- Job: turns the pump's jet toward the tail as it leaves the top of a pool robot. About 3 L/s passes through.
- Datum: the point where the pump axis meets the shell's level seat. The axis leans 15° from vertical, toward the tail.
- Shell: round seat of 42 mm radius, with an opening of 35.3 mm half width and 37 mm half length.
- Flow guide below: a round spigot on the pump axis, from 51 to 31 mm under the datum. Its radius is 32 mm at the foot and narrows upward by 1°.
- The spigot has two barbs, left and right, 46 mm under the datum. Each is 10 mm wide, 0.85 mm proud and ramped both ways.
- Must come off by hand, so that leaves can be cleared.
- Height above the seat: at most 60 mm.
- Sunlight and chlorinated water. 30,000 a year.

The cowl has to join a leaning spigot to a level seat and still pull off by hand, so one moulding does it all. ASA stands the sun.

A tube on the pump's axis slips over the spigot with 0.3 mm of room all round. Two slits on each side leave a spring arm 16 mm wide, with a window for the barb. The barb lifts the arm by 0.6 mm. Over 15 mm of length and 2.2 mm of wall at the root, that strains it by 1.5 x 2.2 x 0.6 / 15² = 0.9 per cent, a little more because the arm is curved. The barb's ramps let it go again.

A flange of 40 mm radius and 2.5 mm thickness rests on the seat. Above it the hood is closed in front and cut off on a slope behind, so the jet leaves upward and to the rear. It rises about 28 mm. The tube stands upright in the mould: a core forms the bore, and two slides form the arms.

CAD program (CadQuery, mm):

```python
"""Outlet cowl, drawn where it sits in the robot: z is up, +y points to the tail, and the datum is at (0, 87, 277).
GUIDE_Z and the barbs' place count along the pump's axis, where the datum is at 237.1."""

import math
import cadquery as cq

WALL = 2.5  # of the hood and the flange
DRAFT = 1
PUMP_TILT = 15
OUTLET_Y = 87
OUTLET_Z = 277  # seat of the cowl
COLLAR_R = 40
BLOCK_Z = 48
COWL = [(54, 16, 279), (68, 27, 294), (82, 29, 303), (96, 29, 306), (110, 26, 306), (124, 18, 304)]  # y, half width, top
COWL_MOUTH = [(90, 308), (116, 280)]
GUIDE_Z = (110, 186, 206)  # foot, shoulder, top
GUIDE_SPIGOT = 32
GUIDE_BARB = (10, 0.85, 191)  # two hold the cowl: width, height, place
COWL_ARM = (16, 2)  # width, and that of the slits beside it
TILT = math.radians(PUMP_TILT)
BLOCK = cq.Plane(
    origin=(0, OUTLET_Y - (OUTLET_Z - BLOCK_Z) * math.tan(TILT), BLOCK_Z),
    xDir=(1, 0, 0),
    normal=(0, math.sin(TILT), math.cos(TILT)),
)


def slab(x, y, z, at="XY"):
    """A box between two values on each axis."""
    return (
        cq.Workplane(at)
        .workplane(offset=z[0])
        .moveTo(x[0], y[0])
        .box(x[1] - x[0], y[1] - y[0], z[1] - z[0], centered=False)
    )


def turned(points, at):
    """An outline of radius and height, revolved about the plane's normal."""
    return (
        cq.Workplane(cq.Plane(at.origin, at.xDir, at.yDir * -1))
        .polyline(points)
        .close()
        .revolve(360, (0, 0, 0), (0, 1, 0))
    )


def lean(height, degrees=DRAFT):
    return height * math.tan(math.radians(degrees))


def cowl(w):
    """The hood over the outlet, w inside its skin."""
    arches = []
    for y, half, top in COWL:
        base, rise = OUTLET_Z - 6, top - 1.25 * w - OUTLET_Z + 6
        side = [((half - w) * a, base + rise * b) for a, b in ((1.03, 0), (0.96, 0.45), (0.78, 0.82), (0.42, 0.97))]
        points = [*side, (0, base + rise), *((-x, z) for x, z in reversed(side))]
        arches.append(cq.Workplane("XZ", origin=(0, y, 0)).spline(points).close().val())
    return cq.Workplane(obj=cq.Solid.makeLoft(arches))


def cowl_bore(w):
    """The bore of the cowl's tube, grown by w. It goes over the flow guide's spigot."""
    shoulder, top = GUIDE_Z[1:]
    r = GUIDE_SPIGOT + 0.3 + w
    return turned([(0, shoulder - 5), (r + lean(5), shoulder - 5), (r - lean(top + 90 - shoulder), top + 90), (0, top + 90)], BLOCK)


def cowl_arm(side):
    """What is cut from the tube to leave a spring arm, with a window for a barb of the flow guide."""
    (width, height, z), (arm, slit) = GUIDE_BARB, COWL_ARM
    x = sorted((side * (GUIDE_SPIGOT - 2), side * 40))
    slits = [slab(x, sorted((way * arm / 2, way * (arm / 2 + slit))), (GUIDE_Z[1], GUIDE_Z[2] - 1), BLOCK) for way in (1, -1)]
    return [slab(x, (-width / 2 - 0.5, width / 2 + 0.5), (z - height, z + 4), BLOCK), *slits]


shoulder = GUIDE_Z[1]
tube = turned(
    [(0, shoulder + 1), (GUIDE_SPIGOT + 1.9, shoulder + 1), (GUIDE_SPIGOT + 1.9 + lean(70), shoulder + 71), (0, shoulder + 71)],
    BLOCK,
).cut(slab((-50, 50), (30, 150), (OUTLET_Z + 1, 330)))

room = cowl(WALL).union(slab((-50, 50), (30, 150), (200, OUTLET_Z))).intersect(cowl_bore(0))

mouth = (
    cq.Workplane("YZ")
    .polyline([*COWL_MOUTH, (COWL_MOUTH[1][0], OUTLET_Z + 1), (30, OUTLET_Z + 1), (30, 260), (140, 260), (140, 320), (COWL_MOUTH[0][0], 320)])
    .close()
    .extrude(50, both=True)
)
collar = turned(
    [(0, 0), (COLLAR_R, 0), (COLLAR_R, 1), (COLLAR_R - 1.2, WALL), (0, WALL)],
    cq.Plane(origin=(0, OUTLET_Y, OUTLET_Z), xDir=(1, 0, 0), normal=(0, 0, 1)),
)

outlet = cowl(0).cut(mouth).union(collar).union(tube).cut(room)
for cut in (*cowl_arm(1), *cowl_arm(-1)):
    outlet = outlet.cut(cut)

result = outlet
```
